- Covers the joint in a transformer's lower yoke, where brittle iron ribbons overlap, so that no flakes get out. It also holds up a copper earth strap.
- Datum: the joint's middle, on the yoke's underside.
- The yoke is two rows side by side, 290 mm wide together. For 55 mm each way it is 120 high; its underside then rises by 12 mm and is level again from 85 mm on.
- The strap, 20 wide and 1 thick, runs lengthways under the middle on 0.5 mm tabs.
- Free room: 3 mm above the yoke and 6 at each side. Soft cushions lie below.
- The coils are already in place, 63 mm above the yoke.
- Class F heat. 600 a year.

The yoke is a closed ring by now, and only something thin can pass through the 63 mm under the coils. Glass tape on a roll does, so the cover is wound in place with epoxy and cures as one shell. A preformed cover would need a seam where flakes could escape.

It is 1 mm thick. That leaves 2 mm free above the yoke and 5 at the sides for bringing up the frame, and the cushions below give way to the strap.

The wrap is 180 mm long and so runs 5 mm past the overlap at each end, onto level ribbon. Underneath it goes over the strap and holds it against the yoke. Towards the ends, where the iron rises, it slopes from the level strap up to the yoke's two edges.

So each end is open underneath: beside the strap the gap up to the iron is 13.5 mm high, and it narrows to nothing at the two edges, 290 mm apart. The glass alone would let flakes out there. So once it has cured, both ends are filled with neutral-cure silicone, 10 mm deep, from edge to edge, all round the strap and up into the 2 mm between the rows, 8 mm high to the strip that parts them. Each end takes about 20 ml of a paste that doesn't sag. It bears class F heat, stays soft against the brittle iron and gives off no acid that would attack the copper. At this depth it needs a week or two to cure through, but nothing touches it meanwhile, so the frame can be closed.

The model, in CadQuery:

```python
"""Lap wrap. Glass tape over the whole lap holds in flakes of ribbon and carries the earth strap; the roll passes through the 63 between yoke and coils."""

import cadquery as cq

RIBBON = 142
EDGE_COAT = 1
BUILD = 108
ROW_GAP = 2
LOOP_W = RIBBON + 2 * EDGE_COAT  # as finished; up to 146 fits
IRON_Y = LOOP_W + ROW_GAP / 2
LAP_SWELL = 12
LAP_FLAT = 110
TAPE_L = 180
TAPE_T = 1
CORE_TAB_T = 0.5
CORE_TAB_FOOT = 20
STRAP_W = 20
STRAP_T = 1


def taped_yoke(wall):
    """The laps of both rows and the earth strap beneath them, grown all round by wall."""
    high, under = BUILD + LAP_SWELL, -CORE_TAB_T - STRAP_T
    sections = []
    for x, rise in ((-TAPE_L / 2, LAP_SWELL), (-LAP_FLAT / 2, 0), (LAP_FLAT / 2, 0), (TAPE_L / 2, LAP_SWELL)):
        half = [(STRAP_W / 2, under - wall), (STRAP_W / 2 + CORE_TAB_FOOT, -wall), (IRON_Y + wall, rise - wall), (IRON_Y + wall, high + wall)]
        outline = half + [(-y, z) for y, z in half[::-1]]
        sections.append(cq.Wire.makePolygon([cq.Vector(x, y, z) for y, z in outline], close=True))
    return cq.Workplane(obj=cq.Solid.makeLoft(sections, True)).clean()


outside, inside = taped_yoke(TAPE_T), taped_yoke(0)

# Its ends are open beneath the risen iron: once it has cured, they are filled with neutral-cure silicone, 10 deep
result = outside.cut(inside)
```
